Joins the hub and the rim of a valve's handwheel. Datum: the hub's shoulder, which it rests on, and the hub's axis.
- Hub: 40 mm shoulder with a 30 mm spigot standing 8 mm above it.
- Rim: hoop of 16 mm tube, 150 mm radius to the tube's centre, 61 mm above the datum. That height gives hands room over the pipe flanges.
- Load: 300 N at the rim, either pulled round or leaned on from above.
- Welded to both neighbours and painted afterwards; used outdoors.
- 400 a year.

Two arms in one strip are enough for a hand-turned wheel, so this is a 5 mm S235 plate, 70 mm wide, laser cut and bent up at both ends. No tool beyond a press brake is needed, and the steel welds easily.

Leaning on the rim is the harder case. At the edge of the hub's shoulder, 300 N x 130 mm on a 70 x 5 section gives 39,000 / 292 = 134 MPa, under the 235 yield. Pulling the wheel round loads the strip across its 70 mm width, where it is far stiffer.

The middle stays flat to 69 mm on each side. From there the arms rise at 37° to meet the tube's centre, with a 6 mm inside bend radius. Their ends are cut to the rim's curve, so the weld gap is even across the width. A 30.6 mm hole drops over the spigot and centres the strip before welding.

The part in CadQuery (millimetres):

```python
"""Spoke. A flat bar along x, bent up at both ends, which are cut to the curve of the rim."""

import math
import cadquery as cq

RIM_R = 150
TUBE_D = 16
RIM_Y = 246
SPOKE_W, SPOKE_T, SPOKE_FLAT, SPOKE_BEND_R, SPOKE_Y, SPOKE_HOLE_D = 70, 5, 72, 6, 185, 30.6
SPOKE_RISE = (RIM_R - SPOKE_FLAT, RIM_Y - SPOKE_Y - SPOKE_T / 2)
SPOKE_ANGLE = math.degrees(math.atan2(SPOKE_RISE[1], SPOKE_RISE[0]))
SPOKE_ARM = math.hypot(*SPOKE_RISE) - TUBE_D / 2 - 0.05
SPOKE_SAG = (RIM_R - math.sqrt(RIM_R**2 - SPOKE_W**2 / 4)) * math.cos(math.radians(SPOKE_ANGLE)) + 0.2

bend = cq.Vector(SPOKE_FLAT, 0, SPOKE_T / 2)
way = cq.Vector(math.cos(math.radians(SPOKE_ANGLE)), 0, math.sin(math.radians(SPOKE_ANGLE)))
normal = way.cross(cq.Vector(0, 1, 0))
end = bend + way * SPOKE_ARM

# The bar runs a little past its ends, to be trimmed by the rim curve
tip = end + way * SPOKE_T
low = tip - normal * (SPOKE_T / 2)
high = tip + normal * (SPOKE_T / 2)
miter = SPOKE_T / 2 * math.tan(math.radians(SPOKE_ANGLE / 2))
half = [(SPOKE_FLAT + miter, 0), (low.x, low.z), (high.x, high.z), (SPOKE_FLAT - miter, SPOKE_T)]

spoke = (
    cq.Workplane("XZ")
    .polyline(half + [(-x, z) for x, z in reversed(half)])
    .close()
    .extrude(SPOKE_W / 2, both=True)
    .edges("|Y")
    .edges("<Z")
    .fillet(SPOKE_BEND_R + SPOKE_T)
    .edges("|Y")
    .edges(cq.selectors.BoxSelector((-SPOKE_FLAT, -1, SPOKE_T - 0.1), (SPOKE_FLAT, 1, SPOKE_T + 0.1)))
    .fillet(SPOKE_BEND_R)
)

corners = (
    cq.Workplane(cq.Plane(origin=end, xDir=way, normal=normal))
    .moveTo(-SPOKE_SAG, SPOKE_W / 2)
    .threePointArc((0, 0), (-SPOKE_SAG, -SPOKE_W / 2))
    .lineTo(2 * SPOKE_T, -SPOKE_W)
    .lineTo(2 * SPOKE_T, SPOKE_W)
    .close()
    .extrude(SPOKE_T, both=True)
)

result = (
    spoke.cut(corners)
    .cut(corners.rotate((0, 0, 0), (0, 0, 1), 180))
    .copyWorkplane(cq.Workplane("XY", origin=(0, 0, SPOKE_T)))
    .hole(SPOKE_HOLE_D, 2 * SPOKE_T)
)
```
